- Dark inlay in the white acrylic worktop of a drink station, under a bridge that holds cup stacks. A robot also sets cups down on it.
- Lies in a rebate 320.6 x 784.6 mm, 3 mm deep, corner radius 7, flush with the worktop. Positions below are from the rebate's middle (x, y).
- Cups with a 42 mm base stand at (31, 1) and (31, 246) and must not wander when touched. Under each lies a rubber mat, 49.5 mm across and 1 mm thick.
- The bridge's M5 screws pass at (−39 and 101, −362 and 358).
- A cup stand's 4.2 mm screws pass at (31, −236) and (31, −176).
- Cables rise through a 19 mm hole in the worktop at (−67, 367), and on through a bush in the bridge's foot, which lies on the plate. The electrics are in the cabinet below.
- Juice spills, daily wiping. 60 a year.

The plate is glued over nearly 800 mm of length, so it should grow with heat like the worktop. Black acrylic on acrylic does, and its colour goes right through, so scratches don't show white paint or metal.

It is 320 x 784 mm from 3 mm sheet, with 0.3 mm all round for glue. Laser cutting gives outline and holes in one pass and leaves a smooth edge. Its heat also leaves stress there, which glue or an alcohol cleaner would turn into fine cracks, so the plate is annealed at 80 °C before it is glued in.

Each cup place is a 50 mm hole right through. With the worktop as its floor it becomes a shallow pocket, deep enough to take a soft mat and still leave a rim round the cup; no pocket has to be milled. The 8 mm over the cup's base lets the robot miss by up to 4 mm.

All six screw holes are 6 mm, so no screw bears on the brittle edge. The cable hole is 19 mm, like the one below.

None of these holes has a lip, because the bridge's feet and the cup stand lie flat on the plate. Set down dry, they would let juice creep under them into the holes, and down the cables to the electrics. So both the bridge's feet and the stand are bedded in neutral-cure silicone before they are screwed down, with a closed bead round each screw hole and round the cable hole. To come off again, they have to be cut free.

The model, in build123d:

```python
"""Well plate."""

from types import SimpleNamespace as Sizes
from build123d import *

TRAY_AT = (-502, -220)
WELL_AT, WELL, WELL_THICK = (421, -166), (320, 784), 3
STAND_SCREWS = (-30, 30)
DELIVERY_AT = (TRAY_AT[0], -60)
CUP_BASE = 42
BRIDGE_X = 452
BRIDGE_FRONT = -558
BRIDGE_BACK = 222
BRIDGE_SCREWS = [(x, y) for x in (-70, 70) for y in (BRIDGE_FRONT + 30, BRIDGE_BACK - 30)]
BRIDGE_DUCT = (-98, BRIDGE_BACK - 21)
ORANGE = Sizes(y=-372, plan=(180, 180, 90), high=80, tube=150, top=190, cups=12, knob=24)
YELLOW = Sizes(y=-165, plan=(230, 230, 115), high=138, tube=96, top=556, cups=55, knob=0)
GREEN = Sizes(y=80, plan=(204, 190, 25), high=158, tube=116, top=552, cups=55, knob=0)
LARGE_BUSH = 18
UP, CUT = (Align.CENTER, Align.CENTER, Align.MIN), Mode.SUBTRACT


def point(axis, p, t):
    """The point that lies at t along an axis, and at p on the two other axes, taken in the order x, y, z."""
    return {"X": (t, p[0], p[1]), "Y": (p[0], t, p[1]), "Z": (p[0], p[1], t)}[axis]


def seat(axis, p, t, sign=1):
    """A place at that point whose z runs along the axis, or against it."""
    turn = {"X": (0, 90 * sign, 0), "Y": (-90 * sign, 0, 0), "Z": (0 if sign > 0 else 180, 0, 0)}[axis]
    return Location(point(axis, p, t), turn)


def moved(points, by):
    return [(x + by[0], y + by[1]) for x, y in points]


def rect(x0, x1, y0, y1, corner=0):
    with BuildSketch() as sketch:
        with Locations(((x0 + x1) / 2, (y0 + y1) / 2)):
            RectangleRounded(abs(x1 - x0), abs(y1 - y0), corner) if corner else Rectangle(abs(x1 - x0), abs(y1 - y0))
    return sketch.sketch


def pad(size, corner=0, at=(0, 0)):
    if corner and 2 * corner >= min(size[:2]):
        return disc(size[0], at)
    return rect(at[0] - size[0] / 2, at[0] + size[0] / 2, at[1] - size[1] / 2, at[1] + size[1] / 2, corner)


def disc(across, at=(0, 0)):
    with BuildSketch() as sketch:
        with Locations(at):
            Circle(across / 2)
    return sketch.sketch


def slab(sketch, axis, start, end, mode=Mode.ADD):
    """Extrudes a sketch along an axis."""
    plane = {"X": Plane.YZ.offset(start), "Y": Plane.XZ.offset(-start), "Z": Plane.XY.offset(start)}[axis]
    extrude(sketch.moved(plane.location), amount=end - start, dir=point(axis, (0, 0), 1), mode=mode)


def rods(axis, points, across, start, end, mode=Mode.ADD):
    with Locations(*[seat(axis, p, min(start, end)) for p in points]):
        Cylinder(across / 2, abs(end - start), align=UP, mode=mode)


def holes(axis, points, across, start, end):
    rods(axis, points, across, start, end, CUT)


LOADING_AT = (BRIDGE_X, ORANGE.y)
STAND_HOLES = [(at[0], at[1] + y) for at in (DELIVERY_AT, LOADING_AT) for y in STAND_SCREWS]
BRIDGE_HOLES, BRIDGE_WAY = moved(BRIDGE_SCREWS, (BRIDGE_X, 0)), moved([BRIDGE_DUCT], (BRIDGE_X, 0))

local = lambda points: moved(points, (-WELL_AT[0], -WELL_AT[1]))
with BuildPart() as plate:
    slab(pad(WELL, 7), "Z", -WELL_THICK, 0)
    holes("Z", local([(BRIDGE_X, YELLOW.y), (BRIDGE_X, GREEN.y)]), CUP_BASE + 8, -WELL_THICK, 0)  # seats where a cup is set down
    holes("Z", local(STAND_HOLES[2:] + BRIDGE_HOLES), 6, -WELL_THICK, 0)
    holes("Z", local(BRIDGE_WAY), LARGE_BUSH + 1, -WELL_THICK, 0)  # for cables; like the screw holes, ringed with silicone when the bridge and the stand are set down

result = plate.part
```
